Between the robot's belt and its chest there is a gap at the waist. Fill it with a white cover that continues the belt's line and tapers to the chest.

Heights are from the belt's top rim, positions from the mast's axis.
- Belt: outline 336 wide, from 119 ahead to 160 behind. A spigot stands 25 up, 4 inside that outline.
- Three posts on the belt, with M5 threads in their tops: 32 up, on an 82 radius, one straight behind.
- Chest: lower edge at 115.5 up, outline 248 wide, from 94 ahead to 106 behind, 3 thick. It hangs from the shoulders and must not rest on this part.
- Mast: 40 square, with a head that reaches 59 from the axis. The cover goes on over it.

Warm air from the electronics leaves at the waist, but drips must stay out. It carries only itself and knocks from hands. Ten a year, with no moulds.

With no mould allowed, I print the cover as one piece in nylon powder. That gives the oval taper, an inner floor and a collar without a seam, and the powder supports the overhangs. It is then filled and painted white.

Walls are 3 mm, since only its own weight and hand knocks act on it. The lower rim drops over the belt's spigot with 1 mm of clearance. A 3 mm floor rests on the three posts, with 5.5 mm holes for M5 screws driven from above.

The floor's 130 mm opening passes the mast's head, which needs 118, and afterwards leaves room for air and cables.

The skin ends 114 mm up, 1.5 mm short of the chest. Inside that gap a collar rises another 25 mm, 1 mm clear of the chest's wall. Air can leave between them, while a drip would have to climb the collar to get in.

The part in CadQuery (millimetres):

```python
"""Midriff. Heights are from the ground, with the belt's top rim at z = 828; ahead is -y, and the mast's axis is x = y = 0."""

import math
import cadquery as cq

LOWER_BODY = [
    (80, 317, -301, 349, (2, 2.8)), (103, 325, -309, 357, (2, 2.8)), (132, 332, -316, 364, (2.05, 2.7)), (168, 330, -313, 362, (2.05, 2.7)),
    (212, 314, -295, 349, (2.05, 2.65)), (260, 282, -262, 319, (2.05, 2.55)), (310, 240, -226, 271, (2.05, 2.4)),
    (360, 199, -192, 218, (2.1, 2.3)), (410, 171, -164, 178, 2.1), (465, 148, -140, 148, 2.1), (520, 132, -122, 126, 2.1),
    (580, 124, -114, 117, 2.1), (640, 130, -112, 124, 2.1), (705, 147, -114, 140, 2.1), (770, 162, -117, 154, 2.1),
    (828, 168, -119, 160, 2.1), (868, 165, -116, 157, 2.1), (908, 151, -108, 141, 2.1), (942, 129, -98, 113, 2.1)]
CHEST = [
    (942, 124, -94, 106, 2.2), (985, 127, -100, 107, 2.2), (1035, 135, -114, 109, 2.2), (1090, 146, -131, 114, 2.2),
    (1145, 153, -139, 120, 2.2), (1200, 155, -131, 124, 2.2), (1245, 151, -106, 119, 2.2), (1278, 130, -82, 103, 2.2),
    (1301, 96, -62, 80, 2.1), (1315, 57, -50, 56, 2)]
WALL = 3
MIDRIFF_Z = 828
WAIST_Z = 942
LAP = 25
LAP_PLAY = 1
BASE_Y = 16
WAIST_OPENING = 130
BELT_POST_R, BELT_POST_TOP = 82, 860


def polar(radius, degrees):
    return radius * math.cos(math.radians(degrees)), radius * math.sin(math.radians(degrees))


def section(z, half, front, back, fullness, widest=None):
    """One level outline of a shell; it is widest half way back, or at that y."""
    powers = fullness if isinstance(fullness, tuple) else (fullness, fullness)
    middle, points = (front + back) / 2 if widest is None else widest, []
    for k in range(24):
        c, s = polar(1, 15 * k)
        n = powers[c > 0]
        if widest is not None:  # rounder near its widest place
            n = 2 + (n - 2) * min(1, 4 * c ** 2)
        r = (abs(s) ** n + abs(c) ** n) ** (-1 / n)
        points.append(cq.Vector(half * r * s, middle + (back - middle if c > 0 else middle - front) * r * c, z))
    return cq.Wire.assembleEdges([cq.Edge.makeSpline(points, periodic=True, parameters=list(range(25)))])


def body(rows):
    return cq.Solid.makeLoft([section(*row) for row in rows])


def inset(rows, wall):
    """The rows of the surface that lies a wall further in."""
    out = []
    for k, (z, half, front, back, fullness) in enumerate(rows):
        a, b = rows[max(k - 1, 0)], rows[min(k + 1, len(rows) - 1)]
        steps = [wall * math.hypot(1, (b[i] - a[i]) / (b[0] - a[0])) for i in (1, 2, 3)]
        out.append((z, half - steps[0], front + steps[1], back - steps[2], fullness))
    return out


def between(shape, low, high):
    slab = cq.Workplane("XY", origin=(0, 0, low)).rect(1000, 1000).extrude(high - low)
    return cq.Workplane(obj=shape).intersect(slab)


def lower_body(wall=0):
    """Up to the belt's top rim it is widest at y = BASE_Y, and above that half way back."""
    return body([(*row, BASE_Y if row[0] <= MIDRIFF_Z else None) for row in inset(LOWER_BODY, wall)])


def collar(inward, z, height):
    _, half, front, back, fullness = CHEST[0]
    outline = section(z, half - inward, front + inward, back - inward, fullness)
    return cq.Solid.extrudeLinear(outline, [], cq.Vector(0, 0, height))


THIRDS = (90, 210, 330)
BELT_POSTS = [polar(BELT_POST_R, a) for a in THIRDS]

inside = lower_body(WALL)
result = (
    between(lower_body(), MIDRIFF_Z, WAIST_Z)
    .cut(between(inside, MIDRIFF_Z - 1, BELT_POST_TOP))
    .cut(between(inside, BELT_POST_TOP + WALL, WAIST_Z - WALL))
    .union(collar(WALL + LAP_PLAY, WAIST_Z, LAP))  # the chest closes round it
    .cut(collar(2 * WALL + LAP_PLAY, WAIST_Z - 2 * WALL, 2 * LAP))
    .copyWorkplane(cq.Workplane("XY", origin=(0, 0, BELT_POST_TOP + WALL)))
    .circle(WAIST_OPENING / 2)
    .pushPoints(BELT_POSTS)
    .circle(5.5 / 2)
    .cutBlind(-WALL)
)
```
